Please design the holder for an ultrasonic motor's piezo plate. Datum: the friction track's face at the motor's centre, on the metal floor; u runs along the track, w away from it.

The plate is 36 × 16 × 4 mm, front edge at w 2, underside at 1.5. It carries 120 V peak to peak and needs insulating. It drives with 8.4 N along u.

Two springs, 4 mm in diameter and 6.5 mm long when fitted, push its back at u ±9. A third pushes its left end at w 6.5. Each gives 21 N. The back pair bears on a 23 × 1.5 × 4 mm yoke, set by an M3 × 6 screw from behind that must back out 2 mm. One lead leaves under the plate at w 8.5, to the right.

The floor has M2.5 threads at (−24, 16.5) and (24, 23.5). Their screws also hold a 0.8 mm PET lid on the holder, which laps over the plate's front, back and left edges and keeps it down; the rest of the plate's top stays open for the upper leads. Room: 58 mm along u, w up to 32.5, height 9, but only 7 beyond w 30. We build 400 yearly.

The holder must insulate and still take 42 N on one small screw. PEEK does both and mills cleanly. Over a 4 mm wall, the M3 thread sees about 42 / (π × 2.5 × 4) = 1.3 MPa.

The body is 56 × 31 × 5.6 mm and starts 1 mm from the track. Its main pocket is open at the front and leaves a 1.5 mm floor, which sets the plate's height. The plate bears on the right-hand wall. The 21 N end spring exceeds the 8.4 N drive, so the plate stays there in both directions.

Spring channels are 4.2 mm wide. The end spring's channel widens to 8 mm at its seat, so a round cutter leaves the seat flat. The yoke's pocket has 2 mm behind it for backing out. A groove 2.5 mm wide and 1 mm deep takes the lower lead.

CAD program (CadQuery, mm):

```python
"""Motor carrier. x is the brief's u; the track's face is at y = 10.5 and the metal floor at z = 4.5."""

import cadquery as cq

CLEAR = {2: 2.4, 2.5: 2.9, 3: 3.4, 4: 4.5, 5: 5.5, 6: 6.6}
GAP = 0.5
RAIL_W = 9
RAIL_H = 8
RAIL_Z = 9
FLOOR = RAIL_Z - RAIL_H / 2 - GAP
BAR_T = 1.5
TIP_H = 2
PIEZO = (36, 16, 4)
PIEZO_Z = 6
PIEZO_W = RAIL_W + BAR_T + TIP_H
CARRIER_L, CARRIER_W, CARRIER_TOP, LID_T = 56, (11.5, 42.5), 10.1, 0.8
SPRING_D = 4
SPRING_FITTED = 6.5
SPRINGS = [cq.Location((u, PIEZO_W + PIEZO[1], 0)) for u in (-9, 9)] + [
    cq.Location((-PIEZO[0] / 2, 17, 0), (0, 0, 1), 90)
]
YOKE, YOKE_W = (23, 1.5), PIEZO_W + PIEZO[1] + SPRING_FITTED
YOKE_SCREW, YOKE_SCREW_L = (0, CARRIER_W[1], 7), 6
COMMON_W, COMMON_GROOVE = 19, (2.5, 1)  # for the lead of the common electrode, which is the plate's underside
MOTOR_SCREWS = [(-24, 27), (24, 34)]


def block(xs, ys, zs, r=0):
    """A box with rounded upright edges; a side is a range, or a width about 0."""
    (x0, x1), (y0, y1) = (v if isinstance(v, tuple) else (-v / 2, v / 2) for v in (xs, ys))
    body = cq.Workplane("XY", origin=(x0, y0, zs[0])).box(x1 - x0, y1 - y0, zs[1] - zs[0], centered=False)
    return body.edges("|Z").fillet(r) if r else body


inside = (PIEZO_Z, CARRIER_TOP)
spring = block(SPRING_D + 0.2, (0, SPRING_FITTED), inside).val()
spring_end = block(SPRING_D + 4, (SPRING_FITTED - 3, SPRING_FITTED), inside, 1.2).val()
common = block((10, CARRIER_L), COMMON_GROOVE[0], (PIEZO_Z - COMMON_GROOVE[1], CARRIER_TOP), 1.2)

part = block(CARRIER_L, CARRIER_W, (FLOOR, CARRIER_TOP), 2)
part = part.cut(block((-PIEZO[0] / 2 - 1, PIEZO[0] / 2), (0, PIEZO_W + PIEZO[1] + 2), inside, 1.5))
for at in SPRINGS:
    part = part.cut(cq.Workplane(obj=spring.moved(at)))
part = part.cut(cq.Workplane(obj=spring_end.moved(SPRINGS[2])))
part = part.cut(block(YOKE[0] + 2, (YOKE_W - 1, YOKE_W + YOKE[1] + 2), inside, 1.2))
part = part.cut(common.translate((0, COMMON_W, 0)))

yoke_hole = cq.Workplane("XZ", origin=YOKE_SCREW).circle(3 / 2).extrude(YOKE_SCREW_L + 1)
motor_holes = (
    cq.Workplane("XY", origin=(0, 0, CARRIER_TOP + LID_T))
    .pushPoints(MOTOR_SCREWS)
    .circle(CLEAR[2.5] / 2)
    .extrude(-7)
)

result = part.cut(yoke_hole).cut(motor_holes)
```
